A sheet folder's bed rests on two leg sockets near its middle, which leaves its ends overhanging. This piece props the bed further out, one on each side.

Measured from the machine's middle and down from the bed's level underside:
- The bed is 80 mm wide and ends at 1,440 mm. It wants support at about 1,000 mm.
- The socket is 60 mm square and leans 31 degrees from upright, its foot outward. Its outer face meets the bed at 490 mm, and it ends 276 mm down.
- Load: half of a 310 kg machine with a 25 kg sheet, so 1.65 kN downward. The prop should also keep the socket from tilting.
- Nothing may stand out in front of or behind the bed.
- It stays in place for good, in damp rooms.
- 600 a year.

Strength is easily had here; stiffness in the upright plane decides. I use 80 × 40 × 4 mm rectangular tube in S235, with the 80 mm upright and the 40 mm across, well inside the bed's width.

The brace rises at 30 degrees from a point 218.5 mm below the bed and meets it at 999 mm. If it carried the whole 1.65 kN, its thrust would be 1.65 / sin 30° = 3.3 kN, about 4 MPa in the wall.

The angle also suits the saw. The socket's face is square to a line at 31 degrees, so the lower cut is only 1 degree off square. The upper cut lies flat under the bed and spreads the load over 160 mm. The length on the centre line is 437 mm.

Both ends are welded shut, so a 4 mm vent halfway along the underside lets air out during welding and while the powder coat is cured. The same piece, turned round, serves the other side.

The model, in FreeCAD:

```python
"""Brace, laid along x: the origin is the middle of its lower cut, and z points to its upper side. On the machine it rises outward at 30 degrees."""

import FreeCAD as App
import Part
from FreeCAD import Vector
from math import radians, sin, tan

AXIS_Z = 966
TABLE_H = -1.5  # the top of the strip that lies on the bed's tubes, measured up from the folding axis at AXIS_Z
BED_TUBE = (80, 80, 5, 8)
BRACE_TUBE = (40, 80, 4, 6)
VENT_D = 4  # lets the air out of tubes that are welded shut
STRIP_T = 10
BED_TOP_H = TABLE_H - STRIP_T
BED_BOTTOM_H = BED_TOP_H - 2 * BED_TUBE[1]
BED_BOTTOM_Z = AXIS_Z + BED_BOTTOM_H
LEG_ANGLE = 31
BRACE_ANGLE, BRACE_Z = 30, 576

BRACE_LENGTH = (BED_BOTTOM_Z - BRACE_Z) / sin(radians(BRACE_ANGLE))
BRACE_START = BRACE_ANGLE - LEG_ANGLE  # against the socket
BRACE_END = BRACE_ANGLE - 90  # level, under the bed
BRACE_VENT = Vector(BRACE_LENGTH / 2, 0, -BRACE_TUBE[1] / 2)


def rounded_bar(start, end, width, height, radius):
    """A solid bar along x with its four long edges rounded."""
    bar = Part.makeBox(end - start, width, height, Vector(start, -width / 2, -height / 2))
    long_edges = [e for e in bar.Edges if e.BoundBox.XLength > (end - start) / 2]
    return bar.makeFillet(radius, long_edges)


def box_section(start, end, width, height, wall, radius):
    outer = rounded_bar(start, end, width, height, radius)
    inner = rounded_bar(start, end, width - 2 * wall, height - 2 * wall, radius - wall)
    return outer.cut(inner)


def sawn(section, length, start=0, end=0):
    """Stock along x from 0 to length; start and end are the bevels of the saw cuts."""
    spare = 100
    width, height = section[:2]
    stock = box_section(-spare, length + spare, *section)
    start_x = height * tan(radians(start))
    end_x = height * tan(radians(end))
    outline = Part.makePolygon([
        Vector(-start_x, -width, -height),
        Vector(length - end_x, -width, -height),
        Vector(length + end_x, -width, height),
        Vector(start_x, -width, height),
        Vector(-start_x, -width, -height),
    ])
    return stock.common(Part.Face(outline).extrude(Vector(0, 2 * width, 0)))


tube = sawn(BRACE_TUBE, BRACE_LENGTH, BRACE_START, BRACE_END)
vent = Part.makeCylinder(VENT_D / 2, BRACE_TUBE[2], BRACE_VENT)

result = tube.cut(vent).removeSplitter()
Part.show(result)
```
